Shelves in an incubator slide on a pair of these, one at each side. Users move them to other heights and autoclave them, without tools.

Datum in mm: x = 0 at the front of two upright brackets, positive toward the shelf; y = 0 midway between them; z = 0 at the foot of the slots' seats.

- The brackets are 1.2 thick, with 20 free behind them. Seats 2.4 wide lie at y = ±210.
- The way in is 7 to one side: a slot 2.4 wide, from z = 1.5 to 15. A run from z = 1.5 to 7.9 leads to the seat.
- The shelf's side is at x = 6.5. It is 13 deep and 476 long, and slides along y.
- With the shelf loaded and drawn 250: 83 N down at the front end, 17 N up 190 behind it. The shelf must not tip out.
- Slots repeat every 30 in height.
- 37 °C and wet, 145 °C dry, ethanol. 8,000 a year.

A drawn shelf pushes down in front and up behind, so the guide is a channel with a lip below and a lip above. It is 1.2 mm 304L, laser-cut, folded and electropolished for wet heat and the autoclave.

The channel is 18 mm high outside and 15.6 inside, which gives the 13 mm shelf 2.6 mm of play. Its web leaves 2.3 mm beside the shelf. The lower lip reaches 12.5 mm under the shelf, the upper one 5.5 mm over it.

Both ends fold toward the brackets and become hooks, 12 mm tall, to pass the 13.5 mm way in. A notch 1.5 mm wide takes the bracket's sheet and leaves a neck 6 mm high. Even 83 N on it is 83/(6 x 1.2) = 12 MPa in shear. The shelf's side bears about 8 mm out from the neck, which adds at most 83 x 8/(1.2 x 6²/6) = 92 MPa in bending, against a yield of 170 MPa. Once seated, the neck can rise 1.9 mm before it meets the run's top, which is more than the seat's 1.5 mm step. The upward push does lift the rear hook out of its seat, with (17 x 197 - 83 x 7)/420 = 7 N. The front hook is pressed into its own seat with 83 - 17 + 7 = 73 N, and that keeps the guide from sliding to the way in.

The part in CadQuery (millimetres):

```python
"""Guide. A channel whose ends hook into the brackets; x = 0 is their face and z = 0 the foot of their slots."""

import cadquery as cq

THIN = 1.2
BRACKET_SPAN = 420
HOOK = 6
GUIDE_H = 18
GUIDE_GAP = 3

x, y, z = GUIDE_GAP, (BRACKET_SPAN + THIN) / 2, GUIDE_H / 2
bend = 2 * THIN  # outer radius

channel = (
    cq.Workplane("XZ", origin=(0, y - 8, 0))
    .moveTo(x + 9, z)
    .lineTo(x + bend, z)
    .tangentArcPoint((x, z - bend), relative=False)
    .lineTo(x, bend - z)
    .tangentArcPoint((x + bend, -z), relative=False)
    .lineTo(x + 16, -z)
    .lineTo(x + 16, THIN - z)
    .lineTo(x + bend, THIN - z)
    .tangentArcPoint((x + THIN, bend - z), relative=False)
    .lineTo(x + THIN, z - bend)
    .tangentArcPoint((x + bend, z - THIN), relative=False)
    .lineTo(x + 9, z - THIN)
    .close()
    .extrude(2 * (y - 8))
)

hooks = (
    cq.Workplane("XY", origin=(0, 0, -HOOK))
    .moveTo(-HOOK, -y)
    .lineTo(x - THIN, -y)
    .tangentArcPoint((x + THIN, bend - y), relative=False)
    .lineTo(x + THIN, y - bend)
    .tangentArcPoint((x - THIN, y), relative=False)
    .lineTo(-HOOK, y)
    .lineTo(-HOOK, y - THIN)
    .lineTo(x - THIN, y - THIN)
    .tangentArcPoint((x, y - bend), relative=False)
    .lineTo(x, bend - y)
    .tangentArcPoint((x - THIN, THIN - y), relative=False)
    .lineTo(-HOOK, THIN - y)
    .close()
    .extrude(2 * HOOK)
)

slots = (
    cq.Workplane("XY")
    .box(THIN + 0.3, 2 * y, z, centered=(False, True, False))
    .translate((-THIN - 0.2, 0, -z))
)

result = channel.union(hooks).cut(slots)
```
